Four of these carry the rotor pods of each drone, 400 a year, and each takes 45 N of lift at a pod 296 mm outside the face of its root socket, which is the datum for all lengths here. The socket is a slit clamp with a 25.05 mm bore, 28 mm deep; in its top a 4 mm dowel stands 21 mm in and an M3 screw 6.9 mm in, both with their tops leaning 5° toward the pod, and the arm must slide in and out past the dowel. At the outer end the pod's aluminium blade, 8 mm thick and crowned to 22.9 mm across, enters from a shoulder at 199 mm back to 163 mm, and is to be bonded and locked by two upright 4 mm pins at 181 and 192 mm; six wires up to 2.8 mm thick pass inside.

Bending governs: 45 N × 296 mm is 13.3 N m at the socket's face. The bore and the blade suit a tube 25 mm outside with a 1 mm wall. Its section modulus is 435 mm³, so the stress is 31 MPa, against about 240 for 6061-T6 at yield, and the pod moves about 1 mm. 

Drawn tube is sawn to 227 mm, which fills the socket and meets the blade's shoulder. The inner end gets a 4.05 mm slot in its top, open at the end, so the tube slides onto the dowel and can't turn. A 3.4 mm hole near it takes the safety screw.

The pins' holes go through both walls, reamed 0.02 mm under 4 mm. I ream them through tube and blade together, with the blade against its shoulder, so both pins fit without play.

The model, in CadQuery:

```python
"""Arm spar. Carries the pod; a slot in its inner end takes the socket's key.
x runs outward, and x = 0 is the middle of the pod, 296 mm outside the socket's face."""

import math
import cadquery as cq

M3_CLEAR = 3.4
PRESS = 0.02
DIHEDRAL = 5
ARM_L = 296
SPAR_D, SPAR_WALL, SPAR_PINS, SPAR_PIN = 25, 1, (-104, -115), (4, 26)  # the pins fill both walls of the spar at their full diameter
SOCKET_L = 28
SOCKET_PIN = -8
KEY_X = -22
KEY = (4, 12)
KEY_PLAY = 0.05
TONGUE_X = (-97, -36)


def spar_marks():
    """Where the key and the safety screw meet the spar's wall, along it from the root."""
    a = math.radians(DIHEDRAL)
    return [x * math.cos(a) + (SPAR_D / 2 + x * math.tan(a)) * math.sin(a) for x in (KEY_X, SOCKET_PIN)]


key, safety = (x - ARM_L for x in spar_marks())

spar = (
    cq.Workplane("YZ", origin=(TONGUE_X[0], 0, 0))
    .circle(SPAR_D / 2)
    .circle(SPAR_D / 2 - SPAR_WALL)
    .extrude(-ARM_L - SOCKET_L - TONGUE_X[0])
)
slot = (
    cq.Workplane("XY")
    .center(key + KEY_PLAY - SOCKET_L / 2, 0)
    .slot2D(SOCKET_L + KEY[0] + KEY_PLAY, KEY[0] + KEY_PLAY)
    .extrude(SPAR_D)
)
screw_hole = cq.Workplane("XY").center(safety, 0).circle(M3_CLEAR / 2).extrude(SPAR_D)
pin_holes = (
    cq.Workplane("XY")
    .pushPoints([(x, 0) for x in SPAR_PINS])
    .circle((SPAR_PIN[0] - PRESS) / 2)
    .extrude(SPAR_D, both=True)
)

result = spar.cut(slot).cut(screw_hole).cut(pin_holes)
```
